- Front half of a robot's head. Holds a touch screen that people read standing, with its middle about 1.1 m above the floor.
- Datum: seam plane with the rear half, at the middle of that half's lower edge.
- Rear half: 178 mm wide and 195 mm high, top corners rounded 34 mm.
- Steel mast behind: front face 14 mm behind the seam, M4 threads at x ±48, heights 60 and 138. It has a window 36 mm wide for the cable.
- Below the rear half, a crossbar's front face lies 1 mm behind the seam.
- Screen: 150 x 230 x 7 mm, corners 18 mm, 380 g, stuck on with 1 mm tape; its lead leaves at height 104.
- Finger presses of up to 50 N.
- Mist and wiping with disinfectant.
- 300 a year.

The screen is taller than the rear half, so this shell runs on 66 mm below it as a chin in front of the crossbar. It is 261 mm high in all.

People look down on it, so the face leans back 6 degrees. That makes the shell about 44 mm deep at the chin and 16 mm at the top. The glass sinks into a pocket 8 mm deep, which takes the 7 mm screen and its tape flush.

Four bosses reach back from the pocket's floor to the mast, so a finger's press between them goes into steel and not into the seam. Their screws lie under the glass and don't show. The price is that the screen must be peeled off to remove the shell. The glass also runs on 110 mm below the lower two bosses. A press of 50 N at its lower edge tips the shell against the rear half's lower end, and pulls at the upper two screws with at most 50 x 110 / 78 = 71 N together, which is little for M4.

It is moulded in ABS with 2.5 mm walls, 2 degrees of draft on the outside and rounded inside corners. A 36 x 30 mm hole passes the lead.

The part in CadQuery (millimetres):

```python
"""Head front, lying down: y is the height above the floor, z the depth forward from the seam. The brief's datum is at y = 1018."""

from math import cos, radians, sin, tan
import cadquery as cq


def pair(*spots):
    """Each spot, and its twin on the left."""
    return [(side * x, y) for x, y in spots for side in (1, -1)]


SHELL = 2.5
SHELL_R = SHELL / 2
RIM_R = 1
MAST_T = 4
MAST_Y = 8
HEAD_W = 178
HEAD_Z1 = 1213
HEAD_R = 34
HEAD_SEAM_Y = 26
CHIN_Z = 952
BAY_TOP = 1112
HEAD_FRONT_SCREWS = pair((48, 1078), (48, 1156))
SCREEN_W, SCREEN_H, SCREEN_T, SCREEN_R, SCREEN_TILT, SCREEN_OUT = 150, 230, 7, 18, 6, 30
TAPE_T = 1
SCREEN_SINK = SCREEN_T + TAPE_T


def rounded(w, l, r, y, z=0):
    outline = cq.Sketch().rect(w, l).vertices().fillet(r)
    return cq.Workplane("XY", origin=(0, y, z)).placeSketch(outline)


def well(spots, top, floor, d, wall=0.0):
    """Sunk seats for screw heads, d across at the floor; with a wall, the bosses that hold them."""
    depth = abs(top - floor) + wall
    r = d / 2 + 0.8 * wall
    cone = cq.Solid.makeCone(r, r + depth * tan(radians(0.7)), depth)
    cones = [cone.moved(cq.Location((x, y, floor - wall))) for x, y in spots]
    return cq.Workplane(obj=cq.Compound.makeCompound(cones))


SCREEN_Z = (CHIN_Z + HEAD_Z1) / 2
SCREEN_FACE = cq.Plane(
    origin=(0, SCREEN_Z, SCREEN_OUT),
    xDir=(1, 0, 0),
    normal=(0, sin(radians(SCREEN_TILT)), cos(radians(SCREEN_TILT))),
)
FOREMOST = cq.selectors.DirectionMinMaxSelector(SCREEN_FACE.zDir)


def in_front(offset):
    """All the space forward of the screen's face, moved by the offset."""
    return cq.Workplane(SCREEN_FACE).workplane(offset=offset).rect(400, 400).extrude(150)


def head_front_body(wall=0):
    pocket = (
        rounded(SCREEN_W + 4 + 2 * wall, SCREEN_H + 3 + 2 * wall, SCREEN_R + 2 + wall, SCREEN_Z, 2 * SCREEN_OUT)
        .extrude(-2 * SCREEN_OUT, taper=1)
        .intersect(in_front(-SCREEN_SINK - wall))
        .faces("<Z").edges().fillet(SHELL_R + wall)
    )
    body = (
        rounded(HEAD_W - 2 * wall, HEAD_Z1 - CHIN_Z - 2 * wall, HEAD_R - wall, SCREEN_Z)
        .extrude(2 * SCREEN_OUT, taper=2)
        .cut(in_front(-wall))
        .faces(FOREMOST).edges().fillet(6 - wall)
        .cut(pocket)
    )
    rim = body.faces(FOREMOST).val().innerWires()[0].Edges()
    return body.newObject(rim).fillet(SHELL_R if wall else RIM_R)


seat = MAST_Y + MAST_T - HEAD_SEAM_Y + SHELL
bosses = well(HEAD_FRONT_SCREWS, SCREEN_OUT, seat, 8.2, SHELL).cut(in_front(-SCREEN_SINK - 1))

shell = (
    head_front_body()
    .cut(head_front_body(SHELL))
    .union(bosses)
    # the roots of the bosses
    .edges(cq.selectors.BoxSelector((-60, 1060, 0), (60, 1170, SCREEN_OUT), boundingbox=True))
    .fillet(SHELL_R)
    .cut(well(HEAD_FRONT_SCREWS, SCREEN_OUT + 5, seat, 8.2))
    .copyWorkplane(cq.Workplane("XY", origin=(0, 0, SCREEN_OUT)))
    .pushPoints(HEAD_FRONT_SCREWS)
    .hole(2 * 2.4)
    .cut(rounded(36, 30, 5, BAY_TOP + 10).extrude(SCREEN_OUT))  # the screen's lead passes
)

result = shell
```
